- Lifts one corner of a 45 g toy quadcopter. Turns clockwise seen from above.
- Heights from the motor's top face; mm.
- Shaft: 1.0 across, 5.0 long. A fixed bush, 2.5 across, rises 0.5 at its foot.
- Round the shaft: a fixed housing, 9.8 across near its top at 1.3, with a 4.9 mouth.
- Neighbouring rotor axes are 65 away, with propellers of the same size.
- Room above: to 11.
- Thrust: 11.3 g in hover, 19 g at 26,500 rpm. The motor is rated at 1.0 mN m and peaks at 2.0.
- Hits walls and floors; must be pushed on and pulled off by hand.
- 400,000 a year.

I take 55 mm, which leaves 10 mm to the next propeller. A larger one needs more torque for the same thrust, and 1.0 mN m is already used at 19 g.

The two blades are widest at 10 mm radius, 9.7 mm, and set at about 11° there and 7 to 8° near the tip. They thin from 1.2 mm at the root to 0.7 mm, with rounded tips, and pass about 3 mm above the housing.

Moulded polypropylene bends on impact where a stiffer plastic would be more likely to snap.

The hub is 4.0 mm across and narrows to 3.6 mm to turn inside the mouth. Three flats in its bore, on a 0.92 mm circle, grip the 1.0 mm shaft, and the plastic can give into the spaces between them. A step stops the shaft at its full 5 mm, which leaves the hub 0.3 mm above the bush. How firmly the hub grips at 2.0 mN m is to be tested.

The model, in CadQuery:

```python
"""CW propeller. The motor's top face, from which the brief measures, is at z = 24."""

import math
import cadquery as cq

MOTOR_TOP = 24.0
SHAFT_OUT = 5
PROP_R, TIP_R = 27.5, 1.3
HUB_D, HUB_BOTTOM, HUB_TOP = 4.0, 24.8, 31.5
HUB_BORE, HUB_GRIP = 1.04, 0.92  # three flats grip the shaft and give into the room between them
BLADE_CAMBER = 0.04  # as a part of the chord
BLADE_WALL = 0.7  # the outer blade is as thin as a wall of polypropylene fills, and only its edges run out finer
BLADE_NOSE, BLADE_TAIL = (0.8, 0.6), (1.4, 0.4)  # over how long each edge runs out, and the part of the wall that is left a quarter of that from its end
BLADE = [(0, 2.5, 29.3, -2.5, 29.3, 1.2), (2.5, 2.8, 29.8, -3.0, 28.7, 1.15), (5, 3.7, 30.0, -4.1, 28.1, 1.0), (7.5, 4.6, 30.0, -4.8, 27.9, 0.9), (10, 5.1, 30.0, -4.6, 28.1, 0.8),
         (12.5, 4.8, 30.0, -4.0, 28.4, 0.75), (15, 4.3, 29.9, -3.5, 28.6, BLADE_WALL), (20, 3.3, 29.8, -2.8, 28.8, BLADE_WALL), (25, 2.7, 29.7, -2.6, 29.0, BLADE_WALL), (30, 2.3, 29.6, -2.4, 29.1, BLADE_WALL)]


def blade_row(radius):
    """Both edges and the thickness at any radius; the second blade lies at negative ones."""
    rows = [(-r, -te, tz, -le, lz, t) for r, le, lz, te, tz, t in BLADE[:0:-1]] + BLADE
    weights = [max(1 - abs(radius - row[0]) / (2.5 if abs(row[0]) < 15 or abs(radius) < abs(row[0]) == 15 else 5), 0) for row in rows]
    return [sum(w * row[k] for w, row in zip(weights, rows)) for k in range(1, 6)]


def camber_point(radius, hand, across):
    """The point of the blade's middle surface that lies so far ahead of its axis."""
    le, lz, te, tz, _ = blade_row(radius)
    part = (across - te) / (le - te)
    return cq.Vector(radius, hand * across, tz + (lz - tz) * part + 4 * BLADE_CAMBER * (le - te) * part * (1 - part))


def blade_section(radius, hand):
    """A cambered section with a round nose and a tapered tail. It turns even at the hub, and narrows and thins round the tip."""
    le, _, te, _, thick = blade_row(radius)
    inset = TIP_R - math.sqrt(max(TIP_R ** 2 - max(abs(radius) - PROP_R + TIP_R, 0) ** 2, 0))
    lead = (1 + max(min(radius / 5, 1), -1)) / 2  # 1 where the nose is ahead, 0 on the second blade
    (ahead, ahead_left), (behind, behind_left) = ([tail + (nose - tail) * share for nose, tail in zip(BLADE_NOSE, BLADE_TAIL)] for share in (lead, 1 - lead))
    front, back, slim = le - inset, te + inset, 1 - (inset / TIP_R) ** 2 / 2

    def skin_point(across, t):
        return camber_point(radius, hand, across) + cq.Vector(0, 0, t * slim / 2)

    def edge(start, end, across, run, left):
        points = [start.positionAt(1), skin_point(across + run / 4, left * BLADE_WALL), skin_point(across, 0), skin_point(across + run / 4, -left * BLADE_WALL), end.positionAt(0)]
        tangents = [start.tangentAt(1) * (abs(run) / 2), end.tangentAt(0) * (abs(run) / 2)]
        return cq.Edge.makeSpline(points, tangents=tangents, parameters=[0, 1.6, 2.2, 2.8, 4.4], scale=False)

    rows = [(front - ahead, BLADE_WALL), ((front - ahead + back + behind) / 2, thick), (back + behind, BLADE_WALL)]
    top = cq.Edge.makeSpline([skin_point(across, t) for across, t in rows], parameters=[0, 1, 2])
    under = cq.Edge.makeSpline([skin_point(across, -t) for across, t in rows[::-1]], parameters=[0, 1, 2])
    return cq.Wire.assembleEdges([top, edge(top, under, back, behind, behind_left), under, edge(under, top, front, -ahead, -ahead_left)])


BLADE_STATIONS = [2.5 * k for k in range(-12, 13)]


def hub_bore():
    r, seat = HUB_BORE / 2, MOTOR_TOP + SHAFT_OUT
    bottom = cq.Workplane("XY", origin=(0, 0, HUB_BOTTOM))
    grip = bottom.circle(r).extrude(seat - HUB_BOTTOM).intersect(
        bottom.polygon(3, 2 * HUB_GRIP).extrude(seat - HUB_BOTTOM)
    )
    core = (
        cq.Workplane("XZ")
        .polyline([(0, HUB_BOTTOM), (r + 0.2, HUB_BOTTOM), (r - 0.15, HUB_BOTTOM + 0.45), (r - 0.15, HUB_TOP), (0, HUB_TOP)])
        .close()
        .revolve(360, (0, 0, 0), (0, 1, 0))
    )
    return grip.union(core)


hand = -1

tip = [PROP_R - TIP_R + TIP_R * math.sin(math.radians(angle)) for angle in (0, 20, 40, 60, 80)]
stations = sorted([r for r in BLADE_STATIONS if abs(r) < tip[0]] + tip + [-r for r in tip])
blades = cq.Workplane(obj=cq.Solid.makeLoft([blade_section(radius, hand) for radius in stations]))

dome_r = ((HUB_D / 2) ** 2 + 1.5 ** 2) / (2 * 1.5)
dome_half = math.asin(HUB_D / 2 / dome_r) / 2
hub = (
    cq.Workplane("XZ")
    .moveTo(0, HUB_TOP)
    .threePointArc(
        (dome_r * math.sin(dome_half), HUB_TOP - dome_r * (1 - math.cos(dome_half))),
        (HUB_D / 2, HUB_TOP - 1.5),
    )
    .lineTo(HUB_D / 2, HUB_TOP - 2.8)
    .lineTo(HUB_D / 2 - 0.2, HUB_BOTTOM)
    .lineTo(0, HUB_BOTTOM)
    .close()
    .revolve(360, (0, 0, 0), (0, 1, 0))
)

result = blades.union(hub).cut(hub_bore())
```
